The jaws of a small gripper pivot between two of these plates, bolted to the end of an air cylinder. The datum is the middle of the lower edge, which lies on the cylinder's front face; y runs toward the jaws.

- Cylinder cover: two M5 screws at x = ±8, y = 6.5. Spacer: one at x = 0, y = 45. Heads are 90 degree countersunk, 10 mm across and 2.8 mm high, and must end flush. The threads in cover and spacer have 0.5 mm chamfers, which clear the foot of the head behind the plate.
- Pivot pins: 5.96 mm ends, 2.3 mm long, at x = ±6.5, y = 57, entering from inside and clamped by M4 button screws.
- Accessory bracket: M4 threads at x = ±14.5, y = 17.5 and 32.5.
- Jaw pads, wider than the gap, start at y = 68.5.
- Load: 350 N outward at each pivot.
- Works near polished moulds, in damp air.
- 6,000 a year, used on either side.

At 6,000 a year, a flat plate with many holes suits a blanking tool. S355, 2.5 mm thick, is pierced and blanked. It is then countersunk, reamed, tapped and rounded on the mill, and nickel plated against damp.

The thickness exceeds the 2.3 mm pin ends, so the button screws clamp the plate. The strip above the spacer screw is 13.7 mm high, so 350 N between the pivots gives about 10 MPa.

The outline is 38 mm wide and 64 mm high, which stays 4.5 mm below the pads. Above y = 50.5 it narrows to 25 mm at the top. The outer rim is rounded by 1 mm, to spare the mould.

The M5 countersinks open to 10.6 mm, so the heads sit flush. The 6 mm pivot holes have a 0.3 mm lead-in on the inner face. All holes are symmetrical about the centreline, so one plate serves both sides.

CAD program (CadQuery, mm):

```python
"""Side plate."""

import cadquery as cq

MOUTH = 0.3  # chamfer at tapped and reamed mouths
BODY_W = 38
PLATE_L, PLATE_T, PLATE_TOP_W, PLATE_SHOULDER = 64, 2.5, 25, 50.5
PLATE_R, PLATE_FOOT_R, PLATE_EDGE_R = 3, 4.5, 1
SCREW_HOLE = 6.4
SINK_D = 10.6
SCREW_SPAN, SCREW_AT, SPACER_AT = 16, 6.5, 45
SPARE_M, SPARE_SPAN, SPARE_AT = 4, 29, (17.5, 32.5)
PIVOT_SPAN, PIVOT_AT = 13, 57
PIVOT_END_D = 6
PIVOT_X = PIVOT_SPAN / 2
SINK_SPOTS = [(-SCREW_SPAN / 2, SCREW_AT), (SCREW_SPAN / 2, SCREW_AT), (0, SPACER_AT)]
PIVOT_SPOTS = [(-PIVOT_X, PIVOT_AT), (PIVOT_X, PIVOT_AT)]
SPARE_SPOTS = [(side * SPARE_SPAN / 2, at) for side in (-1, 1) for at in SPARE_AT]


def plate_corners():
    """The corners of the plate's outline: x, y and radius."""
    right = [(BODY_W / 2, 0, PLATE_FOOT_R), (BODY_W / 2, PLATE_SHOULDER, PLATE_R), (PLATE_TOP_W / 2, PLATE_L, PLATE_R)]
    return right + [(-x, y, r) for x, y, r in reversed(right)]


plate = cq.Workplane("XY").polyline([(x, y) for x, y, _ in plate_corners()]).close().extrude(PLATE_T)
for x, y, radius in plate_corners():
    plate = plate.edges(cq.selectors.NearestToPointSelector((x, y, PLATE_T / 2))).fillet(radius)
plate = plate.faces(">Z").edges().fillet(PLATE_EDGE_R)

plate = (
    plate.faces(">Z")
    .workplane(origin=(0, 0, PLATE_T))
    .pushPoints(SINK_SPOTS)
    .cskHole(SCREW_HOLE, SINK_D, 90)  # for DIN 7991 heads
    .faces(">Z")
    .workplane(origin=(0, 0, PLATE_T))
    .pushPoints(SPARE_SPOTS)
    .cskHole(SPARE_M, SPARE_M + 2 * MOUTH, 90)
)

# The pivot pins are led in from the inner face.
plate = (
    plate.faces("<Z")
    .workplane(origin=(0, 0, 0))
    .pushPoints([(x, -y) for x, y in PIVOT_SPOTS])  # y points down on this face
    .cskHole(PIVOT_END_D, PIVOT_END_D + 2 * MOUTH, 90)
)

result = plate
```
